- Upper half of a floor robot's water tank, which forms the robot's rear side wall. It should hold 0.2 l, with the level visible.
- Datum: robot centre, floor z = 0, tail +x.
- Bay: front wall x 60.2; sides y ±105.3 back to x 90, then flaring out to (110, ±127.8); ceiling z 65.9, but the upper edge of the opening at the rear z 62.8. The robot's tail, y ±62 with corners of radius 40, reaches back to x 134 in the middle. The tank slides in from behind.
- Outside: flush with the body, radius 150.4 at z 22, leaning in 0.85°.
- Lower half: welded on at z 22; its tongue, 2 high, stands 2.1 inside the outline.
- Air: a grommet for a 6 mm hole in a 2 mm wall, facing forward at y 71, z 56.
- Filling: a plug for a 14 mm hole in a 2 mm wall, its cap 3 mm high at most and 19 wide, with a tab that reaches 11.2 from its middle.
- Air pulses just above 2 kPa.
- 100,000 a year.

The bay leaves a horseshoe round the tail, so the tank takes that shape, with 0.4 mm of play at the sides and 1.3 at the front. Inside its 2 mm walls there are about 61 cm² over 38 mm of height: 0.23 l, without counting the lower half.

Smoked transparent ABS shows the water and welds to a base of the same plastic. All upright walls lean in by 0.85° like the body, which is also the draft that lets the moulding leave its core. It is open at the bottom, with a plain edge for the weld and room inside for the tongue.

The opening's upper edge, under which the tank slides, is only 0.3 mm above the roof, so the filler can't stand proud. Its 14 mm hole lies in a well 3 mm deep and 23 wide, which takes the plug's cap and catches spills.

The air hole sits high in the front wall, near the roof, and a slide in the mould forms it. Four marks on the outside, below the filler, show the level at z 25.5, 35.5, 47 and 53. They are pad-printed in white, as lines 0.7 mm high, the top one 13 long and the others 8. Moulded grooves would save that step, but even at 0.2 mm deep they would lie across the mould's pull, and the wall's lean frees only 0.01 mm over a height of 0.7, so the steel would scrape the wall above them.

The part in CadQuery (millimetres):

```python
"""Tank."""

import math
import cadquery as cq

THIN = 2.0
DRAFT = 0.6
SKIN_R, SKIN_Z, SKIN_DRAFT = 150.5, 16, 0.85
SHOULDER_Z = 62.5
TANK_X, TANK_Y, TANK_CORNER_X, TANK_SEAM_Z = 60.2, 105.3, 90, 22
TAIL_X = 134
TAIL_Y = 62
TAIL_R = 40
FILL, FILL_D = (88, -84), 14
PUMP_Y = 71
PORT_Z = 56


def slope(degrees):
    return math.tan(math.radians(degrees))


def skin(z):
    """The radius of the side wall at height z."""
    return SKIN_R - (z - SKIN_Z) * slope(SKIN_DRAFT)


def post(d, place, start, end, angle=DRAFT):
    """A round post from start to end, narrowing by the draft angle."""
    height = abs(end - start)
    way = math.copysign(1, end - start)
    cone = cq.Solid.makeCone(
        d / 2,
        d / 2 - height * slope(angle),
        height,
        cq.Vector(place[0], place[1], start),
        cq.Vector(0, 0, way),
    )
    return cq.Workplane(obj=cone)


def tank_body(top, inset=0.0):
    """The drafted tank shape from the seam up to top, with its walls moved in by inset."""
    height = top - TANK_SEAM_Z
    gap = 0.4 + inset
    front = TANK_X + 1.3 + inset
    seam = cq.Workplane("XY", origin=(0, 0, TANK_SEAM_Z))

    # the space taken by the tail and by the bay's side walls, widening upwards
    tail = (
        seam.center(TAIL_X / 2, 0)
        .rect(TAIL_X - 2 * TAIL_R, 2 * (TAIL_Y - TAIL_R))
        .offset2D(TAIL_R + gap)
        .extrude(height, taper=-SKIN_DRAFT)
    )
    side = (
        cq.Workplane("XY", origin=(0, 0, TANK_SEAM_Z))
        .polyline([
            (0, TANK_Y),
            (TANK_CORNER_X, TANK_Y),
            (TANK_CORNER_X + 20, TANK_Y + 22.5),
            (TANK_CORNER_X + 20, 170),
            (0, 170),
        ])
        .close()
        .offset2D(gap)
        .extrude(height, taper=-SKIN_DRAFT)
    )

    # everything behind the leaning front wall
    behind = (
        cq.Workplane("XZ")
        .polyline([
            (front, TANK_SEAM_Z),
            (200, TANK_SEAM_Z),
            (200, top),
            (front + height * slope(SKIN_DRAFT), top),
        ])
        .close()
        .extrude(200, both=True)
    )

    return (
        post(2 * (skin(TANK_SEAM_Z) - inset), (0, 0), TANK_SEAM_Z, top, SKIN_DRAFT)
        .intersect(behind)
        .cut(tail)
        .cut(side)
        .cut(side.mirror("XZ"))
    )


def make_tank():
    """Its outside is plain; the level marks are printed on."""
    roof, well = SHOULDER_Z - THIN, SHOULDER_Z - 3
    air_port = (
        cq.Workplane("YZ", origin=(TANK_X, 0, 0))
        .center(PUMP_Y, PORT_Z)
        .circle(6 / 2)
        .extrude(6)
    )
    fill_hole = (
        cq.Workplane("XY", origin=(FILL[0], FILL[1], well - THIN))
        .circle(FILL_D / 2)
        .extrude(THIN)
    )
    return (
        tank_body(SHOULDER_Z)
        .cut(tank_body(roof, THIN))
        .union(post(FILL_D + 13, FILL, roof + 0.5, well - THIN))  # sunk filler
        .cut(post(FILL_D + 9.4, FILL, SHOULDER_Z, well, 2))
        .cut(fill_hole)
        .cut(air_port)
    )


result = make_tank()
```
